A scissor stage in a wooden horse's foreleg needs a lever that turns on two 3 mm pins standing in other links, at (0, 0) and (24.5, 11), and carries the forearm on a third 3 mm pin at (33.5, 0), seen from outside. The two links behind it end in spacers at height 0, and their pins' heads sit at 3.8 mm; the forearm's inner face is at 4.3, and its pin, 7 mm long under a head at 8.0, has a screw head 4 mm across and 0.5 thick on its inner end, which must not stand proud. Allow 10 N at any pin, 40 cycles a minute, dry rooms and 600 levers a year, without loose washers.

Between spacers and pin heads there is 3.8 mm, so the lever is 3.5 thick and keeps 0.3 mm of float for wood that swells. It is routed in beech with the grain along its length.

Its bars are 7 mm wide. From the middle pin to the forearm's pin is 14.2 mm, so 10 N gives 142 N mm. On a section of about 26 mm³, with its edges rounded to 1 mm, that is 5.5 MPa. The shorter bar crosses the grain at 51°, where beech breaks at about 11 MPa instead of 110, so it holds, but only about twice over. The longer bar is bowed by 5 mm and the shorter one is straight.

Two holes are 3.1 mm, to run on their pins. The third is 3.02, as the forearm's pin stays with the lever. A 0.6 mm pad there spaces the forearm. In the back, a recess 4.2 mm wide and 0.9 deep lets the screw seat on the 7 mm pin and keeps its head 0.4 mm below the surface.

The model, in FreeCAD:

```python
"""Near fore lever. Its back is z = 0, which lies 0.1 mm above the ends of the spacers behind it."""

import FreeCAD as App
import Part
from FreeCAD import Vector
import math

EDGE_R = 1
LINK_T, LINK_W, EYE_D, BLEND_R, LAYER = 3.5, 7, 10, 1.6, 4.2
PAD_D = 6.8  # the links carry their own spacers: a pad toward the next layer
PIN_D = 3
FLOAT, HEAD_FLOAT = 0.1, 0.2  # at each spacer and under the head
LEAD_IN = 0.3
SNUG, FREE = 0.02, 0.1  # a pin slips into the innermost link and runs in the others, all reamed
KEEPER_HEAD = (4, 0.5)
SINK_PLAY = 0.2
PINS = [Vector(0, 0, 0), Vector(24.5, 11, 0), Vector(33.5, 0, 0)]
BOWS = (5, 0)
UP, DOWN = Vector(0, 0, 1), Vector(0, 0, -1)


def arc(centre, a, b, long_way=False):
    """The arc from a to b about a centre, the short way round unless told otherwise."""
    way = ((a - centre) + (b - centre)).normalize()
    radius = (a - centre).Length
    middle = centre + way * (-radius if long_way else radius)
    return Part.Arc(a, middle, b).toShape()


def bar_side(a, b, bow, hand):
    """One side of a bar (hand 1 is left, -1 right) with its inside corners rounded, and where it meets the eyes."""
    reach = EYE_D / 2 + BLEND_R
    clear = LINK_W / 2 + BLEND_R
    along = (b - a).normalize()
    left = Vector(-along.y, along.x, 0)
    if bow:
        radius = ((b - a).Length ** 2 / 4 + bow ** 2) / (2 * bow)
        hub = (a + b) * 0.5 - left * (radius - bow)
        r = radius + hand * clear
        turn = math.degrees(math.acos((radius ** 2 + r ** 2 - reach ** 2) / (2 * radius * r)))
        ways = [App.Rotation(UP, -turn).multVec(a - hub).normalize(),
                App.Rotation(UP, turn).multVec(b - hub).normalize()]
        centres = [hub + way * r for way in ways]
        touches = [hub + way * (radius + hand * LINK_W / 2) for way in ways]
        bar = arc(hub, touches[0], touches[1])
    else:
        run = math.sqrt(reach ** 2 - clear ** 2)
        centres = [a + along * run + left * (hand * clear), b - along * run + left * (hand * clear)]
        touches = [c - left * (hand * BLEND_R) for c in centres]
        bar = Part.LineSegment(touches[0], touches[1]).toShape()
    ends = [p + (c - p) * (EYE_D / 2 / reach) for p, c in zip((a, b), centres)]
    edges = [arc(centres[0], ends[0], touches[0]), bar, arc(centres[1], touches[1], ends[1])]
    return ends, edges


def link_outline(pins, bows):
    """Bars from pin to pin, with an eye at each."""
    first, middle, last = pins
    left_1, left_edges_1 = bar_side(first, middle, bows[0], 1)
    left_2, left_edges_2 = bar_side(middle, last, bows[1], 1)
    right_2, right_edges_2 = bar_side(middle, last, bows[1], -1)
    right_1, right_edges_1 = bar_side(first, middle, bows[0], -1)
    # out along the left sides and back along the right
    edges = [arc(first, right_1[0], left_1[0], long_way=True)]
    edges += left_edges_1
    edges += [arc(middle, left_1[1], left_2[0])]
    edges += left_edges_2
    edges += [arc(last, left_2[1], right_2[1], long_way=True)]
    edges += right_edges_2[::-1]
    edges += [arc(middle, right_2[0], right_1[1])]
    edges += right_edges_1[::-1]
    return Part.Face(Part.Wire(edges))


def lead_in(d, p, direction):
    r = d / 2 + LEAD_IN
    return Part.makeCone(r, 0, r, p, direction)


spacer = LAYER - LINK_T - FLOAT
# From under a pin's head to the back of the innermost piece.
grip = LAYER + LINK_T + HEAD_FLOAT
# These pins come in whole millimetres, and the screw's head is sunk by the rest.
sink = grip % 1

RUNS = (PIN_D + FREE, 0, None)
SEAT = (PIN_D + SNUG, spacer, sink)

# A piece cut from a planed board: rounded edges, pin holes with their spacers and lead-ins
piece = link_outline(PINS, BOWS).extrude(Vector(0, 0, LINK_T))
rims = [e for e in piece.Edges if abs(e.Vertexes[0].Z - e.Vertexes[-1].Z) < 1e-4]
piece = piece.makeFillet(EDGE_R, rims)

for pin, (d, pad, sunk) in zip(PINS, (RUNS, RUNS, SEAT)):
    top = pin + Vector(0, 0, LINK_T + pad)
    if pad:
        piece = piece.fuse(Part.makeCylinder(PAD_D / 2, pad, pin + Vector(0, 0, LINK_T)))
    piece = piece.cut(Part.makeCylinder(d / 2, LINK_T + pad + 2, pin + Vector(0, 0, -1)))
    piece = piece.cut(lead_in(d, top, DOWN))
    if sunk is None:
        piece = piece.cut(lead_in(d, pin, UP))
    else:
        piece = piece.cut(Part.makeCylinder((KEEPER_HEAD[0] + SINK_PLAY) / 2, sunk, pin))

result = piece
Part.show(result)
```
